- Moving part of the check valve in a vacuum pump's gas ballast line. It lets air into the second stage and stops gas and oil from coming back.
- It works in a level hole in cast iron, 9 mm in diameter and 12 mm deep. Air arrives through a 5 mm hole in the middle of the flat floor.
- A flat iron face closes the other end. The air leaves sideways there, through a channel 3 mm deep.
- A spring, 6 mm outside and 5.2 mm inside, pushes from the closing face. It is 8 mm long with the valve shut.
- The air's way must stay wider than 7.7 mm², the ballast needle's largest opening.
- Back pressure up to 1.4 bar; the pressure may reverse 48 times a second.
- Mineral oil, air and water vapour, up to 65 °C.
- Quantity: 3,000 a year.

PTFE seals on plain iron without a rubber face, slides without sticking and bears oil and water. The load is small: 1.4 bar on the 5 mm hole gives 0.14 × 19.6 = 2.7 N. The poppet is turned from bar, and two flats are milled on its head.

The head is 8.85 mm in diameter and 4 mm long, and its flat end is the seal. PTFE grows by about 130 × 10⁻⁶ × 8.85 × 45 = 0.05 mm in warming, so 0.15 mm of play keeps it free in the hole.

Air passes beside the flats, which are 7 mm apart. With the play round the head they leave about 8.9 mm², so the needle remains the narrowest place. The flats still leave 1 mm of sealing land beside the 5 mm hole.

A 4 mm stem centres the spring and ends the lift. The whole poppet is 10 mm long, so it stops after 2 mm, where the gap round the hole is π × 5 × 2 = 31 mm².

CAD program (FreeCAD, mm):

```python
"""Poppet. Seals on its flat face; the flats pass the ballast air, and the stem ends its lift."""

import FreeCAD as App
import Part
from FreeCAD import Vector

VALVE_D, VALVE_L, POPPET_HEAD, POPPET_AF, POPPET_STEM_D, POPPET_LIFT = 9, 12, 4, 7, 4, 2

length = VALVE_L - POPPET_LIFT

head = Part.makeCylinder((VALVE_D - 0.15) / 2, POPPET_HEAD)
flats = Part.makeBox(POPPET_AF, 2 * VALVE_D, POPPET_HEAD, Vector(-POPPET_AF / 2, -VALVE_D, 0))
stem = Part.makeCylinder(POPPET_STEM_D / 2, length - POPPET_HEAD, Vector(0, 0, POPPET_HEAD))
poppet = head.common(flats).fuse(stem).removeSplitter()

result = poppet
Part.show(result)
```
